A small flying ball has two opposed rotors; this is the lower and faster one. Heights are from the ball's mid-plane.

- It is driven by a gear's stem that hangs from height 1.5: 4.66 mm round, flats 3.86 apart, tapering by 0.18 mm over 7 mm. The gear's recess round it is 9 mm wide.
- Inside the stem is a steel tube, 2 mm across, on which only the gear may bear. It turns with the upper rotor, the other way at about 3,700 rpm. The gear's bore on it is 2.15 mm wide and runs from 2.55 down to -5.5, with a 0.15 mm chamfer at each end. The tube's 3.2 mm head lies at -12.2, and the propeller rests on it when stopped. Leave 0.25 mm.
- It turns clockwise from above at 9,700 rpm, takes 2.4 mN m and lifts. A jam brings 5.5 mN m.
- Air arrives from above at about 5 m/s.
- Room for the blades: 38 mm radius, and below -0.5.
- Children may touch it, and it must survive crashes.
- Yearly need: 300,000.

Crashes and fingers rule out a stiff, brittle blade. I mould three in polypropylene, 0.75 mm thick at mid-chord, with rounded leading and trailing edges. The tip moves at 36 m/s, and cut square it would meet a finger with sharp edges and a sharp trailing corner. So from 31.4 mm radius outward the chord narrows from 11.2 to 6.5 mm, which takes off the corners, and a round bead 0.9 mm thick covers the blade's end, with a 1 mm ball at each end of the bead.

The radius is 35 mm, 3 mm inside the room. The twist follows the air. At 23 mm radius the blade moves at 23 m/s, so air at 5 m/s arrives at 12 degrees; a pitch of 24 degrees leaves 12 for lift. At 10.4 mm the pitch is 36 degrees, and at 31.4 mm it is 20. That keeps the angle at about 11 to 13 degrees along most of the blade. The chord is widest, 12.8 mm, at 23 mm radius.

The hub is 7 mm across, for about 1.2 mm of wall round the stem. Its socket has the same flats and taper, 0.06 mm tighter, and is 0.3 mm deeper than the stem, so the hub seats on the gear. Below, a narrower nose reaches to -11.95. Its bore is 2.5 mm at the nose's end and clears the tube by 0.25 mm a side, because the propeller doesn't always run true. The gear has 0.15 mm of play over 7.75 mm of bore between its chamfers, and the nose ends 6.6 mm lower, so it can swing out by 0.075 + 6.6 x 0.15 / 7.75 = 0.203 mm. A 2.3 mm bore, with 0.15 mm a side, would rub.

CAD program (build123d, mm):

```python
"""Propeller."""

import math
from build123d import *

LEAD_IN = 0.3
END_PLAY = 0.25
WASHER_T = 0.3
JOURNAL_D = 2
JOURNAL_L = 15
NOSE_PLAY = 0.25  # a side: the gear's play lets the nose swing out by 0.203
DRAFT = 0.75
BLADE_EDGE = 0.15
THRUST_D = 3.5
THRUST_Z = 3.1
GEAR_W = 2
GEAR_WEB = 0.9
GEAR_BOSS_H = 0.15
STEM_D = 4.6
STEM_FLATS = 3.8
STEM_L = 7
PROP_BLADES, PROP_BLADE_T = 3, 0.75
TIP_BEAD_D, TIP_BALL_D = 0.9, 1  # thicker than the blade, so that they cover its cut end
PROP_HUB_D, PROP_HUB_BOTTOM, PROP_Z = 7, -7.9, -4.6
PROP_BLADE = [(2, 5.4, 44, 0), (6.2, 7.6, 41, 0), (10.4, 9.9, 36, 0.1), (14.6, 11.7, 31, 0.2), (18.8, 12.7, 27, 0.3),
              (23, 12.8, 24, 0.3), (27.2, 12.3, 22, 0.2), (31.4, 11.2, 20, 0), (33.2, 9.7, 19, -0.2), (34.5, 6.5, 18.5, -0.5)]
SLEEVE_D = 4.4
LEAN = math.tan(math.radians(DRAFT))
JOURNAL_Z = THRUST_Z - WASHER_T - JOURNAL_L
GEAR_Z = JOURNAL_Z + JOURNAL_L - END_PLAY - GEAR_BOSS_H - GEAR_W
PROP_HUB_TOP, PROP_NOSE_Z = GEAR_Z + GEAR_W - GEAR_WEB, JOURNAL_Z + END_PLAY


def polar(radius, angle):
    return radius * math.cos(math.radians(angle)), radius * math.sin(math.radians(angle))


def pin(d, z_tip, z_root, draft=DRAFT):
    """A round post or cored hole, d across at its tip, that widens toward its root."""
    root = d + 2 * abs(z_root - z_tip) * math.tan(math.radians(draft))
    with BuildPart() as part:
        with BuildSketch(Plane.XZ):
            Polygon((0, z_tip), (d / 2, z_tip), (root / 2, z_root), (0, z_root), align=None)
        revolve(axis=Axis.Z)
    return part.part


def rib(length, width, z_tip, z_root, draft=DRAFT):
    """A rib or cored slot along x, length by width at its tip, that widens toward its root."""
    grow = 2 * abs(z_root - z_tip) * math.tan(math.radians(draft))
    with BuildPart() as part:
        with BuildSketch(Plane.XY.offset(z_tip)):
            Rectangle(length, width)
        with BuildSketch(Plane.XY.offset(z_root)):
            Rectangle(length + grow, width + grow)
        loft(ruled=True)
    return part.part


def turned(*outline):
    """A body of revolution about z from its (radius, height) corners."""
    with BuildPart() as part:
        with BuildSketch(Plane.XZ):
            with BuildLine():
                Polyline(*outline, close=True)
            make_face()
        revolve(axis=Axis.Z)
    return part.part


def lead_in(d, z, way, size=LEAD_IN):
    """The chamfer at the mouth z of a bore that runs up (way 1) or down (way -1)."""
    return turned((0, z), (d / 2 + size, z), (d / 2 - size, z + 2 * way * size), (0, z + 2 * way * size))


def camber_line(section, share):
    """The point (across, height) at this share of the chord, from the trailing edge."""
    _, y0, z0, y1, z1, camber = section
    chord = math.hypot(y1 - y0, z1 - z0)
    way = math.copysign(1, y1 - y0)
    rise = 4 * camber * share * (1 - share) * way / chord
    return y0 + (y1 - y0) * share - (z1 - z0) * rise, z0 + (z1 - z0) * share + (y1 - y0) * rise


def blade(sections, thickness):
    """A cambered blade along x. It thins toward both edges, which are rounded about the parting line."""
    shares = [k / 6 for k in range(7)]
    with BuildPart() as part:
        for k, section in enumerate(sections):
            before, after = sections[max(k - 1, 0)], sections[min(k + 1, len(sections) - 1)]
            back, belly, nose = [], [], math.copysign(BLADE_EDGE, section[3] - section[1])
            for share in shares:
                y, z = camber_line(section, share)
                (ya, za), (yb, zb) = camber_line(section, share - 0.01), camber_line(section, share + 0.01)
                (yc, zc), (yd, zd) = camber_line(before, share), camber_line(after, share)
                across = (zb - za) / (yb - ya)
                along = (zd - zc - across * (yd - yc)) / (after[0] - before[0])
                half = thickness / 2 * (0.75 + share * (1 - share)) * math.hypot(1, across, along)
                back.append((y, z + half))
                belly.append((y, z - half))
            with BuildSketch(Plane.YZ.offset(section[0])):
                with BuildLine():
                    Spline(*back)
                    ThreePointArc(back[-1], (section[3] + nose, section[4]), belly[-1])
                    Spline(*belly[::-1])
                    ThreePointArc(belly[0], (section[1] - nose, section[2]), back[0])
                make_face()
        loft()
    return part.part


def propeller_sections():
    """The propeller's sections by their edges; it turns clockwise, so its leading edge lies at -y."""
    rows = []
    for x, chord, pitch, sweep in PROP_BLADE:
        across, rise = polar(chord / 2, pitch)
        rows.append((x, across - sweep, PROP_Z - rise, -across - sweep, PROP_Z + rise, chord * 0.05))
    return rows


def stem(length, grow=0):
    """The gear's stem, or its socket in the propeller: round with two flats, tapering down from z = 0."""
    with BuildPart() as part:
        add(pin(STEM_D + grow - 2 * length * LEAN, -length, 0))
        add(rib(2 * STEM_D, STEM_FLATS + grow - 2 * length * LEAN, -length, 0), mode=Mode.INTERSECT)
    return part.part


hub, nose = PROP_HUB_D / 2, SLEEVE_D / 2
with BuildPart() as wing:
    add(blade(propeller_sections(), PROP_BLADE_T))
    # A round bead along the last section, with a ball at each end, keeps fingers off the blade's cut end
    tip = propeller_sections()[-1]
    with BuildLine():
        bead = Spline(*[(tip[0], *camber_line(tip, k / 6)) for k in range(7)])
    with BuildSketch(Plane(bead @ 0, z_dir=bead % 0)):
        Circle(TIP_BEAD_D / 2)
    sweep()
    with Locations(bead @ 0, bead @ 1):
        Sphere(TIP_BALL_D / 2)
with BuildPart() as part:
    add(turned((0, PROP_HUB_TOP), (hub - 0.12, PROP_HUB_TOP), (hub, PROP_HUB_BOTTOM + 0.5), (hub - 0.4, PROP_HUB_BOTTOM),
               (nose, PROP_HUB_BOTTOM), (nose - 0.08, PROP_NOSE_Z + 0.5), (THRUST_D / 2, PROP_NOSE_Z), (0, PROP_NOSE_Z)))
    with PolarLocations(0, PROP_BLADES):
        add(wing.part)
    with Locations((0, 0, PROP_HUB_TOP)):
        add(stem(STEM_L + 0.3), mode=Mode.SUBTRACT)
    add(lead_in(STEM_D, PROP_HUB_TOP, -1, 0.2), mode=Mode.SUBTRACT)
    add(pin(JOURNAL_D + 2 * NOSE_PLAY, PROP_NOSE_Z, PROP_HUB_TOP - STEM_L), mode=Mode.SUBTRACT)

result = part.part
```
